This conductor joins the start of a transformer's inner low-voltage winding to a flexible braid near the tank's front. Heights count from the tank's base, depths from its front face, and everything lies in one upright line. The winding's foil, 200 x 0.6 mm copper, starts 139.5 mm deep between heights 101 and 301, and is joined from behind. The coil round it reaches up to 311. Above the coil an earthed steel brace crosses the line, 136 to 142 mm deep, between heights 341 and 414. The braid bolts on with an M10 at height 508.6, against a face 51.5 mm deep. An insulating bar at height 462 ties this lead to its neighbour with an M6 bolt, since a short circuit drives 10.9 kA through both. Normal current is 208 A, under hot oil. 1,200 a year.

The foil offers 200 x 0.6 = 120 mm², so the lead has the same section: a copper bar of 30 x 4 mm, at 208 / 120 = 1.7 A/mm². It lies along the foil's full 200 mm and is welded there, so current enters evenly over the height.

The outer layers of the coil block a straight way forward. The bar therefore climbs past them, steps 92 mm forward with its underside 20 mm above the coil and its top 6 mm below the brace, and rises again to the braid. Both bends have an inner radius of 4 mm, the bar's thickness. As start and end share one upright line, the blank is a straight strip and needs no edgewise bend.

The rounded top end has an 11 mm hole for the braid. A 6.6 mm hole takes the tie bar's bolt; beside it the current density is 2.2 A/mm².

The part in build123d (millimetres):

```python
"""X3 lead."""

from math import acos, cos, degrees, radians, sin
from build123d import *

TANK_D = 470
PLATE_T = 5
WALL_T = 4
FLOOR_Z = 22
M6_CLEAR = 6.6
M10_CLEAR = 11
LV_X = 197
LV_PITCH = 165
LV_TOP_Z = 600
X3 = (LV_X - LV_PITCH / 2, LV_TOP_Z)
CORE_X, CORE_Y = 110, (PLATE_T + TANK_D - WALL_T) / 2
CORE_BUILD = 55
WINDOW_H = 230
LOOP_H = WINDOW_H + 2 * CORE_BUILD
FRAME_T = 3
CORE_PAD_T = 6
CORE_Z = FLOOR_Z + FRAME_T + CORE_PAD_T + LOOP_H / 2
COIL_H = 220
FORMER_Y = 178
BUILD = {"former": 3, "inner LV": 12, "inner duct": 4, "inner barrier": 3, "HV": 42, "outer duct": 4, "outer barrier": 3, "outer LV": 12, "wrap": 1}
INSIDE = {name: sum(list(BUILD.values())[:k]) for k, name in enumerate(BUILD)}
LEAD_W, LEAD_T, LEAD_PITCH, LEAD_JOG_Z = 30, 4, 36, 333
FRONT_BULGE, REAR_BULGE = {"inner LV": 2 * LEAD_T, "outer LV": 2 * LEAD_T}, {"HV": 4}
BRAID_L = 100
LEAD_BRACE_Z = 462


def polar(radius, angle):
    return radius * cos(radians(angle)), radius * sin(radians(angle))


def strip(path, thickness, radius):
    """The section of bent sheet round its middle line, with the inner radius at each corner."""
    points = [Vector(*p) for p in path]
    ways = [(b - a).normalized() for a, b in zip(points, points[1:])]
    normals = [Vector(-w.Y, w.X) for w in ways]
    mitres = [normals[0], *((a + b) / (1 + a.dot(b)) for a, b in zip(normals, normals[1:])), normals[-1]]
    left, right = ([p + m * side * thickness / 2 for p, m in zip(points, mitres)] for side in (1, -1))
    with BuildSketch() as section:
        Polygon(*right, *left[::-1], align=None)
        for k in range(1, len(points) - 1):
            inner, outer = (left[k], right[k]) if ways[k - 1].cross(ways[k]).Z > 0 else (right[k], left[k])
            fillet(section.vertices().sort_by_distance(outer)[0], radius + thickness)
            fillet(section.vertices().sort_by_distance(inner)[0], radius)
    return section.sketch


def across(y):
    """The upright plane at y; it faces the front."""
    return Plane.XZ.offset(-y)


def coil_reach(layer, share):
    """How far a layer lies out from the former's bore at the sides, in front and behind; share: from 0 at its inside to 1 at its outside."""
    under = list(BUILD)[:list(BUILD).index(layer)]
    return [INSIDE[layer] + sum(bulge.get(name, 0) for name in under) + share * (BUILD[layer] + bulge.get(layer, 0)) for bulge in ({}, FRONT_BULGE, REAR_BULGE)]


def lead_y(layer, start):
    """The middle of the bar on the first or last turn of an LV winding, from the coil's axis."""
    return -FORMER_Y / 2 - (coil_reach(layer, 0)[1] + LEAD_T / 2 if start else coil_reach(layer, 1)[1] - LEAD_T / 2)


def braid_foot(x, stud):
    """Where an upright bar at x ends, and the angle at which its braid rises from there to the stud."""
    angle = degrees(acos((stud[0] - x) / BRAID_L))
    return (x, stud[1] - polar(BRAID_L, angle)[1]), angle


x = CORE_X - LEAD_PITCH
winding_y = CORE_Y + lead_y("inner LV", True)
end_y = CORE_Y + lead_y("outer LV", False)
way = []
stud = X3
braced = True

foot, knee = CORE_Z - COIL_H / 2 + 10, LEAD_JOG_Z + 12
stepped = abs(winding_y - end_y) > LEAD_T
end, _ = braid_foot(way[-1][0] if way else x, stud)
with BuildPart() as lead:
    with BuildSketch(across(end_y)):
        add(strip([(x, knee if stepped else foot), *way, end], LEAD_W, 6))
        with Locations(end):
            Circle(LEAD_W / 2)
            Circle(M10_CLEAR / 2, mode=Mode.SUBTRACT)
        if braced:
            with Locations((end[0], LEAD_BRACE_Z)):
                Circle(M6_CLEAR / 2, mode=Mode.SUBTRACT)
    extrude(amount=LEAD_T / 2, both=True)
    if stepped:
        step = strip([(winding_y, foot), (winding_y, LEAD_JOG_Z), (end_y, LEAD_JOG_Z), (end_y, knee)], LEAD_T, LEAD_T)
        extrude(Plane.YZ.offset(x) * step, LEAD_W / 2, both=True)

result = lead.part
```
